What we need is the link between a robot's elbow and its forearm drive. It also closes the drive's rear.

Zero is the centre of the drive's rear face, z toward the elbow, y to the rear. The drive is 66 mm across, with a 54 mm bore and six M3 threads on a 60 mm circle, the first on x. Parts of its board may reach z = 1.5 within a 48 mm circle, and a plug leaves through a 23 mm window at +y.

The elbow's axis lies along x at y −10, z 30: an 8 mm hardened pin with two drawn-cup needle bearings, 12 × 10 mm. Spacers on the pin stop at x ±21.1. Beyond them stand the upper arm's two plates, their inner faces at x ±30; with the arm straight, their front edges run from y −20 at z 29 to y −27 at z 115. An actuator's rod end, 22 mm wide, works on a 10 mm pin at y 11, z 59 with up to 4 kN.

The elbow bends from −10° to 135°, indoors. Sixty are built a year.

The rod acts at most 36 mm from the elbow's axis, so the yoke passes up to 4,000 × 0.036 = 144 N m into the drive. I mill cover, fork and lever as one piece of 7075-T6.

The fork has two cheeks with 22 mm between them for the rod end. Each is 10 mm thick: the length of a needle bearing, and just inside the spacers. At their foot they are 41 mm deep, so bending stays near 25 MPa. The bearings are pressed into 11.97 mm seats with 5 mm of metal round them; the lever's eye has 4 mm.

The cover is a 68 mm disc, 8 mm thick. A 53.9 mm spigot centres it in the drive, with a 24 mm gap for the plug, and a 2 mm recess clears the board. Six M3 heads lie in counterbores outside the cheeks, where a key reaches them. The worst one sees about 4 × 144 / (6 × 0.06) = 1.6 kN.

The cover is wider than the 60 mm between the arm's plates, so a plain upper rim would touch their front edges at 134° and be 0.3 mm into them at 135°. I therefore sink a 12 mm cutter 2 mm into that rim on both sides, at x ±34, y −18, which leaves a gap of just over 0.5 mm at full bend.

The part in build123d (millimetres):

```python
"""Elbow yoke. The twist module's rear cover, with the elbow's fork and lever; about that module's rear face."""

import math
from dataclasses import dataclass
from build123d import *

ELBOW_FORWARD = 10
ELBOW_LEVER = (21, 29)
SPIGOT_PLAY = 0.12
PRESS = 0.03
CLEAR = {2: 2.4, 2.5: 2.9, 3: 3.4, 4: 4.5, 5: 5.5, 6: 6.6, 8: 9}
COUNTERBORE = {3: 6.5, 4: 7.6, 5: 9.5, 6: 11}
ELBOW_NEEDLES = (8, 12, 10)
BALL_WIDTH = 22


@dataclass(frozen=True)
class Rotary:
    """A strain wave module. z runs from its output face to its rear."""

    name: str
    outside: float
    end: float  # the housing's rear face
    gear: int  # catalogue size of the strain wave gear
    ratio: int
    gear_d: float
    gear_end: float
    cup: float  # the flexspline's length, that of the catalogue's long-cup series
    spline: float  # the circular spline's width
    flange_d: float  # also the circle of the output bearing's rollers
    roller: tuple  # their diameter, and the bearing's static rating in kN
    flex_d: float
    gear_bolts: tuple  # thread, circle, length, count
    out_bolts: tuple  # thread, circle, count
    cover_bolts: tuple  # thread, circle, angles
    stator: tuple  # outside, bore
    rear_bore: float
    bearing: str
    brake_d: float
    board: tuple  # piece, diameter, screw circle, circle of the motor's terminals
    torque: tuple  # rated and peak N m, degrees a second
    grams: tuple  # outer ring, inner ring, circular spline, flexspline, wave generator, stator, rotor
    foot_z: float = 0  # the middle of the foot, and the pivot opposite

    @property
    def cup_z(self):
        return self.gear_end - RUNNING_GAP - self.cup

    @property
    def race_end(self):
        return self.cup_z + CUP_BOSS - RUNNING_GAP

    @property
    def spline_z(self):
        return self.gear_end - self.spline

    @property
    def stator_z(self):
        return self.gear_end + FRONT_WALL + RUNNING_GAP

    @property
    def shield_z(self):
        return self.end - 31

    @property
    def shield_seat(self):
        return self.shield_z + NEST

    @property
    def board_z(self):
        return self.end - 12


TWIST_BOARD = ("Twist board", 52, 45, 34)
PLAIN_COVER_SCREWS = (0, 120, 240)
ELBOW_YOKE_SCREWS = (0, 60, 120, 180, 240, 300)
SMALL = Rotary("Small", 66, 78, 14, 100, 56, 31, 23.5, 7, 38, (2.5, 6), 35, (3, 48, 30, 6), (4, 31, 4), (3, 60, ELBOW_YOKE_SCREWS),
               (40, 24), 54, "6800", 30, TWIST_BOARD, (10, 28, 360), (65, 80, 80, 24, 45, 65, 20))
PILOT = 1.5
FLANGE_COVER = 8
CUP_BOSS, RUNNING_GAP = 3, 0.5  # the flexspline's boss is sunk in the output flange
FRONT_WALL, NEST = 7, 3.5  # the hubs of both rotor bearings reach so far into the stator's end windings
TERMINAL_D = 1


@dataclass(frozen=True)
class Linear:
    """An inverted roller screw actuator. z runs from the bearing bracket's rear face toward the rod."""

    name: str
    outside: float
    screw: tuple  # diameter, lead
    stroke: float
    rollers: float  # their length
    nut: tuple  # outside, bore
    rod: tuple  # a rounded square: across its flats, corner radius; its thread
    main: tuple  # four-point bearing: outside, width
    bearing: str
    stator: tuple  # outside, bore, stack
    bolt: float
    guide: float  # its length
    stud: float  # the load cell's thread
    eye: tuple  # pin, ball, outside, width
    tail: float  # from the rear pin to the rear cap
    rod_end: float  # from the front pin to the rod's shoulder
    board: tuple  # piece, diameter, screw circle, circle of the motor's terminals
    force: tuple  # rated and peak N, mm a second
    grams: tuple  # nut, rod, stator, rotor, bearing ring, rod end
    brake: tuple = ()  # N m and grams

    @property
    def stator_start(self):
        return 15 + BRAKE_LENGTH * bool(self.brake)

    @property
    def lead_d(self):
        return 1.6 if self.board is ACTUATOR_BOARD else TERMINAL_D

    @property
    def nut_end(self):
        return NUT_START + self.stroke + self.rollers + 6

    @property
    def main_end(self):
        return self.nut_end - 8

    @property
    def length(self):
        return self.main_end + 2

    @property
    def nose(self):
        return self.nut_end + 1 + self.guide + WIPER

    @property
    def tail_wall(self):
        return self.stud + 1

    @property
    def back(self):
        return -BOARD_ROOM - self.tail_wall

    @property
    def lugs(self):
        return ring(self.outside + self.bolt, 4, 45)


NUT_START = 10
BOARD_ROOM = 13
BRAKE_LENGTH = 16
WIPER = 1.5
ACTUATOR_BOARD = ("Actuator board", 48, 41, 42)
LIMB = Linear("Limb", 54, (13.5, 4.5), 88, 26, (25, 21), (11, 2.1, 10), (42, 9), "6801", (49, 32, 66), 3, 10, 8,
              (10, 21, 27, 9), 26, 29, ACTUATOR_BOARD, (1600, 4000, 300), (145, 208, 430, 115, 21, 27), (3.6, 115))
X = Vector(1, 0, 0)
Z = Vector(0, 0, 1)
CUT = Mode.SUBTRACT
FAR = 600


def polar(d, angle):
    return d / 2 * math.cos(math.radians(angle)), d / 2 * math.sin(math.radians(angle))


def ring(d, count, first=0):
    return [polar(d, first + 360 * k / count) for k in range(count)]


def across(axis, w):
    return Plane.YZ.offset(w) if axis.X else Plane.XZ.offset(-w) if axis.Y else Plane.XY.offset(w)


def joined(arcs):
    """A face from arcs (start, middle, end) and sharp corners, with lines between them."""
    edges = []
    for arc, following in zip(arcs, arcs[1:] + arcs[:1]):
        if len(arc) == 3:
            edges.append(Edge.make_three_point_arc(*arc))
        if (following[0] - arc[-1]).length > 1e-6:
            edges.append(Edge.make_line(arc[-1], following[0]))
    return Face(Wire(edges))


def outline(points):
    """A polygon through (u, v), or (u, v, radius) for a rounded corner."""
    arcs = []
    for before, here, after in zip(points[-1:] + points[:-1], points, points[1:] + points[:1]):
        p, r = Vector(here[:2]), sum(here[2:])
        a, b = (Vector(before[:2]) - p).normalized(), (Vector(after[:2]) - p).normalized()
        half = math.acos(max(a.dot(b), -1)) / 2
        leg = r / math.tan(half)
        arcs.append([p + a * leg, p + (a + b).normalized() * (r / math.sin(half) - r), p + b * leg] if r else [p])
    return joined(arcs)


def belt(wheels):
    """The outline of a belt laid anticlockwise round circles (u, v, radius); a negative radius is a hollow."""
    normals = [math.atan2(b[1] - a[1], b[0] - a[0]) - math.acos(round((a[2] - b[2]) / math.dist(a[:2], b[:2]), 9))
               for a, b in zip(wheels, wheels[1:] + wheels[:1])]
    arcs = []
    for (u, v, r), start, end in zip(wheels, normals[-1:] + normals[:-1], normals):
        sweep = (end - start) % math.tau - (math.tau if r < 0 else 0)
        turns = (start, start + sweep / 2, start + sweep) if r else (0,)
        arcs.append([Vector(u + r * math.cos(t), v + r * math.sin(t)) for t in turns])
    return joined(arcs)


def rect(u0, u1, v0, v1, r=0):
    return outline([(u0, v0, r), (u1, v0, r), (u1, v1, r), (u0, v1, r)])


def disc(d, at=(0, 0)):
    return Face(Wire.make_circle(d / 2, Plane((*at[:2], 0))))


def slab(axis, sketch, start, end, mode=Mode.ADD):
    """Extrudes one sketch or several along an axis, from start to end."""
    faces = [across(axis, start) * face for face in (sketch if isinstance(sketch, list) else [sketch])]
    return extrude(faces, abs(end - start), dir=axis * math.copysign(1, end - start), mode=mode)


def chamfered(profile):
    """The corners (diameter, z) of a turned profile whose points may carry a chamfer as a third number."""
    points = []
    for before, here, after in zip(profile[-1:] + profile[:-1], profile, profile[1:] + profile[:1]):
        for other in (before, after) if here[2:] else (before,):
            share = sum(here[2:]) / math.hypot((other[0] - here[0]) / 2, other[1] - here[1])
            points.append((here[0] + (other[0] - here[0]) * share, here[1] + (other[1] - here[1]) * share))
    return points


def turned(profile, mode=Mode.ADD):
    """Revolves a profile of (diameter, z) about z."""
    return revolve(Plane.XZ * outline([(d / 2, z) for d, z in chamfered(profile)]), Axis.Z, mode=mode)


def tube(bore, outside, start, end, mode=Mode.ADD):
    return turned([(bore, start), (outside, start), (outside, end), (bore, end)], mode)


def drill(axis, d, spots, start=-FAR, end=FAR):
    slab(axis, [disc(d, at) for at in spots], start, end, CUT)


def needle_seat(sizes):
    """A press fit in light alloy: ISO N7 for a machined ring (NK), R7 for a drawn cup (HK)."""
    return round(sizes[1] - PRESS, 2)


def cover_bolts(m, plain=False):
    _, circle, angles = m.cover_bolts
    return [polar(circle, a) for a in (PLAIN_COVER_SCREWS if plain else angles)]


def cover_plate(m, thick, plain=False):
    """The features that all rear covers share: a spigot, room for the board's parts, and the screw holes."""
    tube(m.rear_bore - 4, m.rear_bore - SPIGOT_PLAY, -PILOT, 0)
    drill(Z, m.rear_bore - 4, [(0, 0)], -PILOT, 2)
    drill(Z, CLEAR[m.cover_bolts[0]], cover_bolts(m, plain), 0, thick)


ELBOW_FORK = 21
ELBOW_DROP = 30  # from the elbow to the twist module's rear face

y, z = -ELBOW_FORWARD, ELBOW_DROP
lever = (y + ELBOW_LEVER[0], z + ELBOW_LEVER[1])
with BuildPart() as yoke:
    slab(Z, disc(SMALL.outside + 2), 0, FLANGE_COVER)
    for side in (-1, 1):
        slab(X, belt([(y - 11, FLANGE_COVER, 0), (lever[0] + 9, FLANGE_COVER, 0), (*lever, 9), (y, z, 11)]),
             side * BALL_WIDTH / 2, side * ELBOW_FORK)
    cover_plate(SMALL, FLANGE_COVER)
    slab(Z, rect(-12, 12, 0, FAR), -PILOT, 0, CUT)
    drill(Z, COUNTERBORE[3], cover_bolts(SMALL), FLANGE_COVER - 3.5, FLANGE_COVER)
    drill(Z, 12, [(-34, -18), (34, -18)], FLANGE_COVER - 2, FLANGE_COVER)  # clears the arm plates' front edges at full bend
    drill(X, needle_seat(ELBOW_NEEDLES), [(y, z)])
    drill(X, LIMB.eye[0], [lever])

result = yoke.part
```
